- The job: hold a small air cylinder in line with a spindle, so that it can press a centre onto a screw.
- Datum: front lower corner, on top of a foot 58 mm deep.
- Cylinder: axis 37 mm behind and 71.5 mm above the datum, parallel to the spindle. Its nose is M10 x 1, 8 mm long, in front of a 21 mm cover.
- Foot: M4 screws from below at 8 and 50 mm from the front; 4 mm dowels standing 5 mm proud at 20 and 38 mm. All are on one line, 5 mm from the face toward the spindle.
- Thrust 40 N along the cylinder's axis.
- The operator's hand reaches in from the front and above to load screws.
- Yearly need: 300.

The cylinder needs one threaded hole, well placed, above a stiff foot. A plate of 6061 aluminium, 10 mm thick, gives that: the whole 8 mm nose finds thread, and the M4 screws fit into the lower edge.

At the root the thrust gives 40 x 71.5 / (58 x 10² / 6) = 3 MPa, and the cylinder's axis moves by roughly 0.015 mm. The plate can therefore be slimmer higher up. Its front edge slopes back from just above the foot, leaving 33 mm of depth at the top and more room for the hand.

Two dowels in two tight holes would need their spacing held closely in both pieces. Here the front dowel has a reamed hole and the rear one a slot, 4 mm wide and 6 mm long, that points at it. The hole places the upright, and the slot only stops it from turning. The outline and the cylinder's hole are milled from flat bar. Milling leaves sharp edges, and the hand passes them each time a screw is loaded. A chamfer of 0.5 mm therefore breaks the outline on both faces, and the two corners at the top. Only the edges on the foot stay square.

The part in build123d (millimetres):

```python
"""Tail upright, drawn lying on its face toward the spindle.

From the front lower corner x runs to the rear, y up the upright and z away from the spindle; so UP here points away from the spindle, and FRONT down to the foot.
"""

from collections import namedtuple
from build123d import *

PITCH = {2: 0.4, 3: 0.5, 4: 0.7, 5: 0.8, 6: 1.0}
FINE = 1.0  # pitch of the fine threads M8 to M16
DOWEL_D, DOWEL_DEPTH, DOWEL_SLOT, DOWEL_LEAD_IN = 4, 7, 2, 0.3  # under each upright one dowel has a hole, and the other a slot that points at it
BOX_TOP = 133
DECK_T = 10
DECK_TOP = BOX_TOP + DECK_T
BASE_FRONT = 78
BASE_T = 10
BASE_TOP = DECK_TOP + BASE_T
TRACK_REAR = 136
TRACK_DEPTH = 1.5
AXIS_Y, AXIS_H = 115, 80
AXIS_Z = BASE_TOP + AXIS_H
TAIL_T = 10
TAIL_KNEE = 169
TAIL_TOP = 249
TAIL_HEAD_Y = 103
TAIL_FOOT_T = 10
TAIL_FOOT_Z = BASE_TOP - TRACK_DEPTH
TAIL_W = TRACK_REAR - BASE_FRONT
TAIL_SEAT = TAIL_FOOT_Z + TAIL_FOOT_T
TAIL_SCREWS, TAIL_DOWELS = (8, 50), (20, 38)  # from the front edge
TAIL_NOSE = 10
TAIL_EDGE = 0.5  # breaks the edges that the operator's hand passes
RIGHT, LEFT, BACK, FRONT, UP, DOWN = (Vector(v) for v in ((1, 0, 0), (-1, 0, 0), (0, 1, 0), (0, -1, 0), (0, 0, 1), (0, 0, -1)))


def facing(at, way=UP, x=None):
    """The place whose z axis leaves `at` along `way`."""
    return Location(Plane(origin=at, x_dir=x, z_dir=way))


HoleRow = namedtuple("HoleRow", "kind d at way depth through size")
hole_chart = []


def charted(kind, d, places, way, depth, through, size=0):
    hole_chart.extend(HoleRow(kind, d, Vector(at), Vector(way), depth, through, size) for at in places)
    return Locations(*[facing(at, way) for at in places])


def reamed(d, places, way, depth, through=True):
    with charted("ream", d, places, way, depth, through):
        Hole(d / 2, depth)
        CounterSinkHole(d / 2 - 0.1, d / 2 + 0.3, depth if through else depth + 1, 90)


def tapped(d, places, way, depth, through=False, pitch=None):
    pitch = pitch or PITCH[d]
    with charted("tap", d, places, way, depth, through, pitch):
        Hole(d / 2, depth)
        if not through:
            Hole((d - pitch) / 2, depth + 2 * pitch)


def dowel_seats(hole, slot, z):
    """In an upright's foot, at two places along x: the hole places it, and the slot only keeps it from turning."""
    reamed(DOWEL_D, [(hole, 0, z)], FRONT, DOWEL_DEPTH, through=False)
    for width, depth, taper in ((DOWEL_D, DOWEL_DEPTH, 0), (DOWEL_D + 2 * DOWEL_LEAD_IN, DOWEL_LEAD_IN, 45)):
        with BuildSketch(Plane((slot, 0, z), RIGHT, BACK)) as sketch:
            SlotCenterToCenter(DOWEL_SLOT, width)
        extrude(sketch.sketch, depth, taper=taper, mode=Mode.SUBTRACT)


def outline(points, plane=Plane.XY):
    with BuildSketch(plane) as sketch:
        with BuildLine():
            Polyline(*points, close=True)
        make_face()
    return sketch.sketch


top = TAIL_TOP - TAIL_SEAT
with BuildPart() as part:
    extrude(outline([(0, 0), (TAIL_W, 0), (TAIL_W, top), (TAIL_HEAD_Y - BASE_FRONT, top), (0, TAIL_KNEE - TAIL_SEAT)]), TAIL_T)
    # Edge break at the two top corners, then round both faces, but for the two edges on the foot
    chamfer(part.edges().filter_by(Axis.Z).group_by(Axis.Y)[-1], TAIL_EDGE)
    chamfer(part.faces().filter_by(Axis.Z).edges().sort_by(Axis.Y)[2:], TAIL_EDGE)
    tapped(TAIL_NOSE, [(AXIS_Y - BASE_FRONT, AXIS_Z - TAIL_SEAT, TAIL_T)], UP, TAIL_T, through=True, pitch=FINE)
    tapped(4, [(x, 0, TAIL_T / 2) for x in TAIL_SCREWS], FRONT, 8)
    dowel_seats(*TAIL_DOWELS, TAIL_T / 2)

result = part.part
```
